Design the shaft that carries and turns a drive wheel of a robot vacuum, 8,000 a year, on floors that are sometimes damp. From the outer face of the suspension arm, z outward, two 6001 bearings (bore 12) sit at z 0 to 8 and 13 to 21 with a spacer between; behind the face, within a 25 mm hole, the gear motor offers a 10 mm bore with a flat 4 mm from the axis, from z -3.2 to -19. The wheel's steel insert has a 12.07 mm bore with a flat 4.04 from the axis, reaches from z 21 to 34.4, and must be clamped against the outer bearing by an M5 screw and washer; torque is 2 N m, 6 at peak, and the tyre can press with 320 N at z 30 when the machine is set down on one wheel.

Bearings take the wheel's load, so the inner end only has to pass torque. It is a 10 mm stub with a flat that slides into the gearbox with retaining compound, which takes up the play, so that the flat doesn't hammer when the wheel reverses. At 6 N m the flat's edge sees 3 × 6,000/(14.3 × 3²), about 140 MPa, which sets the full stub length of 18.

A collar, 16 across and 1.5 thick, stops the first inner ring and stays inside the arm's hole. From there a 12 mm seat, a few microns over size for a light press fit, runs to the end.

The outer flat starts at z 20.5, half a millimetre inside the second bearing. Each 6001 may be 0.12 narrower than 8; with a flat from z 21, the insert would then stand on the flat's shoulder, up to 0.24 short of the ring, and leave the rings unclamped. Most of that half millimetre lies under the ring's own chamfer, so the ring keeps nearly all of its round seat. The shaft stops at z 34, 0.4 short of the insert, or 0.16 with the narrowest bearings, so the washer clamps insert, rings and spacer against the collar and not the shaft's own end.

Bending at the outer bearing is 320 × 13/170 = 24 MPa. Stainless 303 turns well and needs no plating on the fits. Both flats are milled in one set-up, which keeps them in line.

CAD program (build123d, mm):

```python
"""Wheel shaft."""

from math import radians, sin, tan
from build123d import *

BEARING_FIT = 0.006  # k5 seats, on the diameter
SHAFT_D = 12
SHAFT_FLAT = 4
STUB_D, STUB_FLAT, STUB_L, SHAFT_COLLAR, SHAFT_L = 10, 4, 18, (16, 1.5), 34
WHEEL_BEARING, SPACER_L = (12, 28, 8), 5  # 6001-2RS
SHAFT_THREAD = (5, 0.8, 11)
STUB_FLAT_END = -2
BEARINGS_L = 2 * WHEEL_BEARING[2] + SPACER_L
SHAFT_FLAT_START = BEARINGS_L - 0.5  # the insert reaches the ring even if both bearings are 0.12 narrow
CUT = Mode.SUBTRACT


def level(z):
    return Plane.XY.offset(z)


def across(x):
    """Sketches in (y, z); the normal points to +x."""
    return Plane.YZ.offset(x)


def outline(plane, points, radius=0):
    """A polygon with round corners; a third number at a corner is that corner's own radius."""
    if sum(a[0] * b[1] - a[1] * b[0] for a, b in zip(points, [*points[1:], points[0]])) < 0:
        points = points[::-1]
    spots, corners = [Vector(*p[:2]) for p in points], []
    for k, (spot, point) in enumerate(zip(spots, points)):
        r = point[2] if len(point) > 2 else radius
        back, on = (spots[k - 1] - spot).normalized(), (spots[(k + 1) % len(spots)] - spot).normalized()
        half = abs(radians(back.get_angle(on))) / 2
        corners.append([spot + back * r / tan(half), spot + (back + on).normalized() * (r / sin(half) - r), spot + on * r / tan(half)] if r else [spot])
    with BuildSketch(plane) as sketch:
        with BuildLine():
            for k, corner in enumerate(corners):
                Line(corners[k - 1][-1], corner[0])
                if len(corner) > 1:
                    ThreePointArc(*corner)
        make_face()
    return sketch.sketch


def oblong(plane, u0, u1, v0, v1, radius=0):
    return outline(plane, [(u0, v0), (u1, v0), (u1, v1), (u0, v1)], radius)


def spin(points, plane=Plane.XY, mode=Mode.ADD):
    """Revolves (radius, height) points about the plane's normal."""
    revolve(outline(Plane(plane.origin, plane.x_dir, -plane.y_dir), points), Axis(plane.origin, plane.z_dir), mode=mode)


def tapped(plane, d, pitch, depth):
    """A blind tapped hole that goes in along the plane's normal."""
    core, drilled = (d - pitch) / 2, depth + 3 * pitch
    spin([(0, 0), (d / 2, 0), (d / 2, depth), (core, depth), (core, drilled), (0, drilled + core * tan(radians(31)))], plane, CUT)


r, stub, (collar_d, collar_t) = (SHAFT_D + BEARING_FIT) / 2, STUB_D / 2 - 0.02, SHAFT_COLLAR
with BuildPart() as part:
    spin([(0, -STUB_L), (stub - 0.5, -STUB_L), (stub, 0.5 - STUB_L), (stub, -collar_t), (collar_d / 2, -collar_t), (collar_d / 2, 0), (r, 0), (r, SHAFT_L - 0.5), (r - 0.5, SHAFT_L), (0, SHAFT_L)])
    extrude(oblong(across(SHAFT_FLAT), -8, 8, SHAFT_FLAT_START, SHAFT_L), 4, mode=CUT)
    extrude(oblong(across(STUB_FLAT), -8, 8, -STUB_L, STUB_FLAT_END), 4, mode=CUT)
    tapped(-level(SHAFT_L), *SHAFT_THREAD)

result = part.part
```
